Toothed belts, 25 mm wide, pull the stages of a mast with up to 900 N, and each is gripped in a toothed block 60 mm long and 41.5 wide. This part presses the belt into the block's teeth. Across the width, from the block's edge, there is a heel from 0 to 3 mm, two M5 threads at 11.5 mm, 24 mm apart along the belt, and the belt from 15.5 to 40.5 mm. The heel stands 2.6 mm above the teeth's seat, and the loose belt is 2.7 mm thick. From the belt's back to the next upright there is 9.8 mm, screw heads included; two of the clamps also pass through the window of a moving slider plate, whose edge leaves 9.3 mm. Five are made a year.

The teeth carry the pull; this plate only has to keep the belt from climbing out of them. It works as a lever, resting on heel and belt with the screws between, so it has to be stiff across its width.

I tighten each M5 to about 2 kN. By the lever, 37 percent of the 4 kN reaches the belt, about 1,490 N, acting 16.5 mm from the screws: 24.5 N m. Between the two 5.5 mm holes and the ends 49 mm of width remains. At 5 mm thickness that gives 120 MPa, and 5052-H32 yields near 190. At 4 mm it would be 187, with nothing in hand.

With low button heads, the 5 mm plate takes 7.75 of the 9.3 mm room. It is 60 mm long, to press on the belt over the block's whole length, and 40.5 wide, half a millimetre inside the block at each edge. A laser cuts it complete.

The model, in FreeCAD:

```python
"""Clamp plate."""

import FreeCAD as App
import Part
from FreeCAD import Vector

SIDES = (-1, 1)
CLEAR = {2.5: 2.7, 3: 3.4, 4: 4.5, 5: 5.5, 6: 6.6, 8: 9}  # ISO 273
CLAMP_L = 60
CLAMP_W = 41.5
CLAMP_PLATE_T = 5
CLAMP_INSET = 0.5
CLAMP_SCREWS = [(s * 12, 11.5) for s in SIDES]


def pierce(shape, points, d):
    holes = [Part.makeCylinder(d / 2, thickness + 2, Vector(x, y, -1)) for x, y in points]
    return shape.cut(holes)


length = CLAMP_L
width = CLAMP_W
thickness = CLAMP_PLATE_T
screws = CLAMP_SCREWS
d = 5

plate = Part.makeBox(length, width - 2 * CLAMP_INSET, thickness, Vector(-length / 2, CLAMP_INSET, 0))
corners = [e for e in plate.Edges if e.BoundBox.ZLength > thickness / 2]
plate = plate.makeFillet(2, corners)
plate = pierce(plate, screws, CLEAR[d])

result = plate
Part.show(result)
```
